- Function: the load-side face of a side post on a pipe cart. Bars lean and roll against it, and the post is bolted to the cart through it.
- Datum: foot of the post, middle of its width, on the face toward the load; z up.
- Mounting pad: lies against that face, 100 mm wide, from z = 20 to 126, with M16 threads at y = ±27, z = 38 and 110.
- Post web: 6 mm thick, welded along the middle of the other face.
- Stiffeners: welded across at z = 75 and 175.
- Cap: a half round, 100 mm across, welded on at z = 730.
- Load: 5 kN outward at z = 485.
- Knocks from steel bar; indoors, painted.
- Quantity: 160 a year.

The bolts decide the thickness. About the pad's lower edge the push gives 5 x 0.465 = 2.3 kNm, which puts about 12.4 kN on each upper bolt. The web pulls at the middle, 24 mm from the bolt's axis, so the plate bends between them. Clamped under the head, 72 mm of an 8 mm plate sees 6 x 12,400 x 12 / (72 x 8²) = 194 MPa. S355 leaves a factor of 1.8, where S235 would leave 1.2.

Flat bar of 100 x 8 already has the width of pad and cap, so the part is only sawn to 730 mm and drilled. Four 17.5 mm holes clear the M16 and take up the scatter of a welded pad. The face is otherwise plain, so bars slide down it without catching.

The part in OpenSCAD (millimetres):

```openscad
// Stanchion inner flange.

$fn = 96;

eps = 0.01;

POST = 100;
POST_FLANGE = 8;
POST_FOOT_Z = 515;
POST_TOP_Z = 1245;
POST_H = POST_TOP_Z - POST_FOOT_Z;
POST_BOLTS = [for (y = [-27, 27], z = [38, 110]) [y, z]];
CLEAR_M16 = 17.5;

difference() {
    translate([0, -POST / 2, 0])
        cube([POST_FLANGE, POST, POST_H]);

    for (p = POST_BOLTS)
        translate([-eps, p[0], p[1]])
            rotate([0, 90, 0])
                cylinder(d = CLEAR_M16, h = POST_FLANGE + 2 * eps);
}
```
